A sliding plate, 560 mm wide, presses furniture panels against a drilling machine's back support; four level bars behind it reach out to both sides. Taken from the bar's middle, the plate holds it at ±240 mm. Guide strips for the panel sit on the side that faces the plate, held at ±355, ±695 and ±1,035 mm, and may be pushed with 50 N by a bowed panel. A sheet housing hangs on the ends, with its inner faces at ±1,128 mm, and puts 10 N on each; a spacer for its top stands at ±330 mm. Light air cylinders move the whole unit, so weight matters. That makes 1,200 bars a year.

Each end reaches 848 mm beyond the plate, so this is a question of stiffness for little weight. I take 6061-T6 flat bar, 40 x 25 mm, with the 40 mm in the direction of the panel's push. The panel pushes the bar away from the plate, so it bends from the screws at ±240 mm, over 888 mm. A bowed panel's 50 N at the very end then bends it 1.3 mm; on its other side the bar would give 3.2 mm. Under its own weight and the housing's it droops 1.2 mm if the screws' grip keeps it from turning on them, and 2.3 mm if it doesn't. It weighs 6.1 kg; steel would weigh nearly three times as much.

It is sawn to 2,256 mm, then drilled and tapped in a jig. There are M8 threads for the plate, M5 for the strips, and M6 in the ends and for the spacers. All four bars get the same holes, though not every one is used, so there is one jig and nothing to mix up.

The part in OpenSCAD (millimetres):

```openscad
// Counter bar.

$fn = 96;
eps = 0.01;

PITCH = [[3, 0.5], [4, 0.7], [5, 0.8], [6, 1], [8, 1.25], [10, 1.5], [12, 1.75], [16, 2]];
LENGTH = 2920;
NEAR = -215;
MID = NEAR + LENGTH / 2;
SHEET = 2;
WALL_STEP_Y = 115;
COUNTER_T = 20;
COUNTER_L = 560;
HOUSING_Y = WALL_STEP_Y;
HOUSING_L = 830;
BAR_W = 40;
BAR_H = 25;
BAR_L = 2 * (MID - HOUSING_Y - SHEET);
BAR_STRIP_Y = [HOUSING_Y + 35, MID - COUNTER_L / 2 - 15];

// Distances from the work centre, the same on both sides
STRIP_OFF = MID - (BAR_STRIP_Y[0] + BAR_STRIP_Y[1]) / 2;
STAY_OFF = MID - (HOUSING_Y + HOUSING_L - 30);
BAR_SCREW_OFF = COUNTER_L / 2 - 40;
HOUSING_OFF = MID - HOUSING_Y;

// Threads that run two pitches past the screw's tip, in a tap drill's hole that is three pitches deeper.
// The screw's head bears at z = 0 and its shank points down.
module blind_threads(d, length) {
    pitch = lookup(d, PITCH);
    end = length + 2 * pitch;
    core = round(10 * (d - pitch)) / 10;
    translate([0, 0, -end])
        cylinder(d = d, h = end);
    translate([0, 0, -end - 3 * pitch])
        cylinder(d = core, h = end + 3 * pitch);
}

difference() {
    cube([BAR_W, BAR_L, BAR_H], center = true);

    for (side = [-1, 1]) {
        // Counter screws
        translate([BAR_W / 2 + COUNTER_T - 9, side * BAR_SCREW_OFF, 0])
            rotate([0, 90, 0])
                blind_threads(8, 25);

        // Strip screws
        for (y = [-340, 0, 340])
            translate([BAR_W / 2 + 15, side * STRIP_OFF + y, 0])
                rotate([0, 90, 0])
                    blind_threads(5, 25);

        // Housing screws, in the bar's ends
        translate([0, side * HOUSING_OFF, 0])
            rotate([-90 * side, 0, 0])
                blind_threads(6, 16);

        // Stays
        translate([0, side * STAY_OFF, 0])
            cylinder(d = 6, h = BAR_H + 2 * eps, center = true);
    }
}
```
